A rover's camera mast is a 50 mm tube with a 2 mm wall. It needs a foot that joins it to the frame and lets it be taken off with hand tools. One is needed.

The frame's plate is level, with four M5 threads on a 64 mm circle at 45° and an 8 mm drain hole in the middle. The tube's lower end must stand 72 mm above that plate. The tube has two 4.5 mm holes 15 mm above its end, each 60° from straight back. No cable uses the foot; the loom enters the tube higher up.

Somebody will grab the mast to steady the rover. Count on a push of 100 N from any side, 490 mm above the plate. The joint must not rattle on rough ground, and sand that falls down the tube should find its way out.

Everything about this piece is round except its screws, so I turn it from thick 6061-T6 tube. The 36 mm bore is then there from the start, and sand falls through it to the drain hole.

A flange 78 mm across and 6 mm thick takes four M5 screws. The body is 51 mm across and rises to 72 mm, where its shoulder carries the tube. A spigot of 45.7 mm goes 30 mm up inside the tube, with 0.3 mm of play in its 46 mm bore. Two M4 screws through the tube's holes thread into the spigot and draw the tube against it, which stops the rattle. The spigot's wall is 4.85 mm, enough for those threads.

A push of 100 N bends the spigot with 42 N·m at the shoulder, or about 7 MPa. Strength is no concern; the wall is there for the threads.

CAD program (FreeCAD, mm):

```python
"""Mast foot, about the mast's axis and at its true height on the rover: the top of the frame's plate is at z = 520, and X points straight back."""

import FreeCAD as App
import Part
from FreeCAD import Vector
from math import cos, radians, sin

CLEAR = {3: 3.4, 4: 4.5, 5: 5.5, 6: 6.6}
LEAD_IN = 0.5
TUBE = 30
FRAME_Z = 505
FRAME_TOP = FRAME_Z + TUBE / 2
MAST_D = 50
MAST_WALL = 2
MAST_SEAM = 592
MAST_CIRCLE = 64
MAST_FOOT_SCREW = 607
MAST_SCREW_ANGLES = (60, 300)


def polar(radius, angle):
    return radius * cos(radians(angle)), radius * sin(radians(angle))


def bolt_circle(count, diameter, start=0):
    return [polar(diameter / 2, start + 360 * k / count) for k in range(count)]


def chamfered(points):
    """The outline of a turned piece from (diameter, z); a third number is a chamfer at that corner."""
    spots, outline = [Vector(p[0] / 2, 0, p[1]) for p in points], []
    for k, (point, spot) in enumerate(zip(points, spots)):
        neighbours = (spots[k - 1], spots[(k + 1) % len(spots)])
        outline += [spot + (n - spot).normalize() * point[2] for n in neighbours] if len(point) > 2 else [spot]
    return outline


def half_section(*points):
    outline = chamfered(points)
    return Part.Face(Part.makePolygon(outline + [outline[0]]))


spigot = MAST_D - 2 * MAST_WALL - 0.3
foot = half_section((36, FRAME_TOP), (78, FRAME_TOP, LEAD_IN), (78, FRAME_TOP + 6, 1), (MAST_D + 1, FRAME_TOP + 6), (MAST_D + 1, MAST_SEAM, 1),
                    (spigot, MAST_SEAM), (spigot, MAST_SEAM + 30, 1), (36, MAST_SEAM + 30)).revolve(Vector(0, 0, 0), Vector(0, 0, 1), 360)
holes = [Part.makeCylinder(CLEAR[5] / 2, 6, Vector(x, y, FRAME_TOP)) for x, y in bolt_circle(4, MAST_CIRCLE, 45)]
holes += [Part.makeCylinder(4 / 2, 10, Vector(*polar(MAST_D / 2, angle), MAST_FOOT_SCREW), Vector(*polar(-1, angle), 0))
          for angle in MAST_SCREW_ANGLES]

result = foot.cut(holes)
Part.show(result)
```
